Background: a hand-guided camera arm turns on an upright spindle. This part parks that motion by gripping the spindle's foot, and lets it run free when released. The datum is the lower face of the retainer plate, which turns with the arm.

- The steel drum is 79.6 mm across. It starts 1 mm below the datum and goes on down past 30 mm.
- The retainer has a recess centred on the axis, 96 mm across and 2 mm deep.
- It also has two M8 threads, 54 mm out along one radius and 10 mm to either side of it.
- The hand lever has an M8 × 50 screw and is 46 mm long.
- A fixed socket lies 34 mm below the datum.
- Torque to hold: 20 N at 2.4 m, about 50 N m.
- Released, it mustn't touch the drum anywhere.
- Thirty a year, for use indoors and on dry days outdoors.

A band right round the drum, free to centre itself, grips evenly and doesn't push the spindle sideways. This one is a ring, 16 mm high with a 15 mm wall, slit 3 mm wide between two ears that the lever's screw draws together.

The bore is 80 mm, so it stands 0.2 mm off the drum. Closing it takes π × 0.4 = 1.3 mm of the slit and some 400 N. A hand load of 100 N on the lever gives about 2.9 kN in the M8 screw. That leaves 2.5 kN × 2π × 0.2 × 40 mm = 126 N m, if friction is 0.2 and the ring can settle on the drum all round; this is to be tested.

A 95.96 mm spigot centres the ring in the retainer's recess. It is 1.8 mm high, so the face seats before the spigot does. Spigot and bore are milled in one set-up, which keeps the gap equal all round. A lug carries the torque to the retainer. A lug that is screwed fast stays 0.2 mm off the drum while the rest closes. Then the ring grips unevenly and pushes the spindle towards the lug with some 2 × 2.5 = 5 kN; if the lug slips under its screws, the ring can rub when released. So this one has two slots along the lug, 10.1 mm wide and 11 mm long, for shoulder screws 10 × 16 with M8 thread, and follows the ring inwards. The screws' heads end some 23 mm below the datum, 11 mm clear of the socket.

Under the heads the lug is faced down to 15 mm, for a wave washer on each, 0.5 mm thick and 18 mm across, that keeps the ring up against the retainer but lets it slide. Some 150 N from each, 10 mm in from the lug's end, makes 3 N m. The weight of ring and lever takes 0.2 N m of this, and the 14 N of hand load that closes the ring, up to 135 mm from the lug's end, at most 1.9 N m. When the ring springs open, its spigot pushes the lug back out; the washers' friction of some 120 N can keep it 0.07 mm short, which still leaves about 0.11 mm of gap.

Two things remain. At 50 N m the lug pushes the spindle sideways with 50 / 0.054 = 0.9 kN. And the shoulders have at least 0.1 mm of play across the slots, so the parked arm can swing some 0.1 / 54 × 2400 = 4 mm at 2.4 m, or a little more. The material is 6061-T6 plate, which flexes the 0.2 mm to the drum at about 60 MPa.

The model, in build123d:

```python
"""Brake ring. A slit band that the pan lever draws shut on the spindle's foot. Open, it stands clear all round, centred by its spigot; Z points down."""

from build123d import *

CLEARANCE = {4: 4.5, 5: 5.5, 6: 6.6, 8: 9, 10: 11, 12: 13.5, 16: 17.5}

EDGE = 0.5
SLIP = 0.04
BRAKE_D = 80
RING_D = 110
RING_HIGH = 16
RING_EAR, RING_EAR_WIDE, RING_LEVER, RING_SLIT = 68, 54, 59, 3
RING_PILOT = 96
RING_SPIGOT = 1.8
RING_LUG, RING_LUG_WIDE, RING_LUG_ANGLE, RING_ANCHOR = 64, 40, -100, (54, 10)
ANCHOR_SLOT = (11, 10.1)  # for the 10 mm shoulder of a screw
LUG_FACED, WASHER_ROOM = 44, 1  # the lug is faced from here outwards, for the wave washers under the screws' heads
DOWN = (Align.CENTER, Align.CENTER, Align.MAX)


def drilled(d, depth):
    Cylinder(d / 2, depth, align=DOWN, mode=Mode.SUBTRACT)


def seated(d, depth):
    """A bore that fits, with its lead-in."""
    drilled(d, depth)
    Cone(d / 2, d / 2 + EDGE, EDGE, align=DOWN, mode=Mode.SUBTRACT)


RING_ANCHORS = [tuple(Vector(RING_ANCHOR[0], side * RING_ANCHOR[1]).rotate(Axis.Z, RING_LUG_ANGLE))[:2] for side in (1, -1)]


def anchor_slots():
    """They run along the lug, so that it can follow the ring inwards."""
    with BuildSketch() as slots:
        with Locations(*RING_ANCHORS):
            SlotOverall(*ANCHOR_SLOT, rotation=RING_LUG_ANGLE)
    return slots.sketch


def ring_plan(*lugs):
    """A disc with lugs, each given as (angle, reach, width)."""
    with BuildSketch() as plan:
        Circle(RING_D / 2)
        for angle, reach, wide in lugs:
            with Locations(Rot(0, 0, angle) * Pos(reach / 2, 0)):
                RectangleRounded(reach, wide, 3)
        fillet(plan.vertices().filter_by(lambda v: abs(v.center().length - RING_D / 2) < 0.01 and abs(v.Y) > 1), 6.5)
    return plan.sketch


with BuildPart() as ring:
    extrude(ring_plan((0, RING_EAR, RING_EAR_WIDE), (RING_LUG_ANGLE, RING_LUG, RING_LUG_WIDE)), RING_HIGH)
    Cylinder((RING_PILOT - SLIP) / 2, RING_SPIGOT, align=DOWN)
    with Locations((0, 0, RING_HIGH)):
        seated(BRAKE_D, RING_HIGH + RING_SPIGOT)
    extrude(anchor_slots(), RING_HIGH, both=True, mode=Mode.SUBTRACT)
    with Locations(Rot(0, 0, RING_LUG_ANGLE) * Pos(LUG_FACED, 0, RING_HIGH)):
        Box(RING_LUG, RING_D, WASHER_ROOM, align=(Align.MIN, Align.CENTER, Align.MAX), mode=Mode.SUBTRACT)
    Box(RING_EAR, RING_SLIT, 2 * RING_HIGH, align=(Align.MIN, Align.CENTER, Align.CENTER), mode=Mode.SUBTRACT)
    with Locations(Plane((RING_LEVER, RING_EAR_WIDE / 2, RING_HIGH / 2), z_dir=(0, 1, 0))):
        drilled(8, RING_EAR_WIDE)
        drilled(CLEARANCE[8], RING_EAR_WIDE / 2)

result = ring.part
```
